Design the lower lid of a 40.5 × 20 mm servo case, which closes the room of the circuit board and supports the board's free end. Measured from the seam and the middle of the case, the 0.8 mm board has its underside at +0.7, is held from above by two rails at x 12, y ±8.4, and has soldered tails down to −0.2; four 2 × 28 mm screws with 3.4 × 1.2 mm heads pass at ±17.9, ±7.65 through the case's corner columns, 1.95 mm in radius, and must reach at least 4.5 mm into a cover that starts at +21.8. At the +x end a rubber lead exit, 3.4 mm high and centred at +0.5, has a 5.6 mm wide neck in the 1.1 mm wall and a 7 mm flange behind it, and must be squeezed to 2.9 mm; the lid may reach down to −5, no screw head may stand proud, and 200,000 are needed a year.

The lid is a shallow tray, 2.5 mm high with a 1 mm floor, which leaves 1.3 mm of air under the soldered tails. I mould it in glass-filled PBT, stiff enough to clamp under four screw heads.

The corners are sunk so that the heads bear 1.2 mm below the seam and stay inside the outline. The 28 mm screws then reach 28 − 1.2 − 21.8 = 5 mm into the far cover.

Two posts at x 12, y ±6.6 push the board up against its rails. Each ends in a 0.6 mm point, 0.45 mm high, that would stand 0.2 mm into a board of nominal thickness, so it crushes instead of bending the board. The depth takes up the scatter in height: a 0.8 mm board varies by about ±0.1 mm, and points that stood only 0.05 mm in would end 0.05 mm short of the thinnest and leave it loose. These still stand 0.1 mm into the thinnest, and 0.3 mm into the thickest, which stays 0.15 mm clear of the posts' shoulders.

Lips 0.7 mm thick and 0.4 mm high locate the lid inside the case wall with 0.1 mm of play, low enough to clear the board. They stop short at the lead's end, where a notch and a 7.4 mm wide bed take the rubber; closing the lid squeezes its neck.

The model, in build123d:

```python
"""Bottom cover. Heights count from its underside, so the seam, the brief's datum, is at z = 2.5."""

from math import radians, tan
from build123d import *

CASE_L = 40.5
CASE_W = 20
CASE_R = 0.9
LOWER_SEAM = 2.5
DRAFT = 0.5
STEEP_DRAFT = 2
WALL = 1.1
ROOM_L, ROOM_W = CASE_L - 2 * WALL, CASE_W - 2 * WALL
LIP_T = 0.7
LIP_PLAY = 0.1
LIP_GAP = 0.8
BOTTOM_LIP_H = 0.4  # stays clear of the board
ROOT_R = 0.4
SCREW_X, SCREW_Y = 17.9, 7.65
SCREW_PLACES = [(i * SCREW_X, j * SCREW_Y) for i in (-1, 1) for j in (-1, 1)]
COLUMN_R = 1.95  # corner columns round the screws
MOTOR_Z = 20.9
RAIL_X = 12
HEAD_Z, HEAD_NOTCH_R, BOTTOM_TAPER, BOTTOM_R = 1.3, 2, 6, 0.6
FLOOR_T, POST_D, POST_PLACES = 1, 2, [(RAIL_X, y) for y in (-6.6, 6.6)]
PIP_D, PIP_H, PIP_CRUSH = 0.6, 0.45, 0.2  # the posts' points press the board's free end onto its rails, even a thin board's
MOTOR_L = 16.5
MOTOR_GAP = 0.4  # air between the motor's plastic end cap and the board, set by the soldering jig
BOARD_T = 0.8
BOARD_TOP = MOTOR_Z - MOTOR_L - MOTOR_GAP
BOARD_Z = BOARD_TOP - BOARD_T
CASE_SCREW = (2, 28, 3.4, 1.2, 2)
SCREW_PLAY = 0.2
RELIEF_Z = 3
RELIEF_H = 3.4
RELIEF_NECK_W, RELIEF_IN, RELIEF_BED_W = 5.6, 0.9, 7.4
NOTCH_H = 2.9  # closing the case squeezes the relief's neck onto the wires
BASE = (Align.CENTER, Align.CENTER, Align.MIN)
TOP = (Align.CENTER, Align.CENTER, Align.MAX)


def lean(height, angle=DRAFT):
    """What a drafted wall gives way over a height."""
    return height * tan(radians(angle))


def level(z, x=0):
    """The horizontal plane at height z, with its origin at x."""
    return Plane((x, 0, z), x_dir=(1, 0, 0))


def notched(length, width, corner_r, notch_r, z):
    """A rectangle whose corners give way to the four case screws."""
    with BuildSketch(level(z)) as outline:
        Rectangle(length, width)
        reach = CASE_W / 2
        with Locations(*((x + (reach - notch_r) * x / SCREW_X, y + (reach - notch_r) * y / SCREW_Y) for x, y in SCREW_PLACES)):
            RectangleRounded(2 * reach, 2 * reach, notch_r, mode=Mode.SUBTRACT)
        if corner_r:
            fillet([v for v in outline.vertices() if abs(v.X) > length / 2 - 0.01 or abs(v.Y) > width / 2 - 0.01], corner_r)
    return outline.sketch


def lips(z, gap, end):
    """Four strips that stand inside the next moulding's walls; the one at the end -1 or 1 has a gap."""
    with BuildSketch(level(z)) as strips:
        with GridLocations(0, ROOM_W - 2 * LIP_PLAY - LIP_T, 1, 2):
            Rectangle(2 * (SCREW_X - COLUMN_R - LIP_GAP), LIP_T)
        with GridLocations(ROOM_L - 2 * LIP_PLAY - LIP_T, 0, 2, 1):
            Rectangle(LIP_T, 2 * (SCREW_Y - COLUMN_R - LIP_GAP))
        with Locations((end * ROOM_L / 2, 0)):
            Rectangle(4 * LIP_T, gap, mode=Mode.SUBTRACT)
    return strips.sketch


with BuildPart() as cover:
    with BuildSketch(level(LOWER_SEAM)):
        RectangleRounded(CASE_L, CASE_W, CASE_R)
    extrude(amount=-LOWER_SEAM, taper=BOTTOM_TAPER)
    fillet(cover.edges().group_by(Axis.Z)[0], BOTTOM_R)
    # Corners sunk for the screw heads
    with BuildSketch(level(HEAD_Z)):
        Rectangle(CASE_L + 1, CASE_W + 1)
        add(notched(CASE_L + 1, CASE_W + 1, 0, HEAD_NOTCH_R, 0), mode=Mode.SUBTRACT)
    extrude(amount=-HEAD_Z, taper=-BOTTOM_TAPER, mode=Mode.SUBTRACT)
    # Tray, lips and the posts under the board
    inset = 2 * (LIP_PLAY + LIP_T)
    extrude(notched(ROOM_L - inset, ROOM_W - inset, ROOT_R, HEAD_NOTCH_R + FLOOR_T, LOWER_SEAM), FLOOR_T - LOWER_SEAM, taper=STEEP_DRAFT, mode=Mode.SUBTRACT)
    fillet(cover.edges().filter_by_position(Axis.Z, FLOOR_T, FLOOR_T), 0.75 * ROOT_R)
    extrude(lips(LOWER_SEAM, RELIEF_BED_W, 1), BOTTOM_LIP_H, taper=STEEP_DRAFT)
    post_h = BOARD_Z + PIP_CRUSH - PIP_H - FLOOR_T
    with Locations(level(FLOOR_T + post_h)), Locations(*POST_PLACES):
        Cone(POST_D / 2, POST_D / 2 - lean(post_h, STEEP_DRAFT), post_h, align=TOP)
        Cone(PIP_D / 2, PIP_D / 4, PIP_H, align=BASE)
    with Locations(level(HEAD_Z)), Locations(*SCREW_PLACES):
        Cylinder((CASE_SCREW[0] + SCREW_PLAY) / 2, LOWER_SEAM - HEAD_Z, align=BASE, mode=Mode.SUBTRACT)
    # Bed of the strain relief
    with Locations((CASE_L / 2 - WALL / 2, 0, RELIEF_Z)):
        Box(2 * WALL, RELIEF_NECK_W, NOTCH_H, mode=Mode.SUBTRACT)
    with Locations((ROOM_L / 2 - RELIEF_IN, 0, RELIEF_Z)):
        Box(2 * RELIEF_IN, RELIEF_BED_W, RELIEF_H, mode=Mode.SUBTRACT)

result = cover.part
```
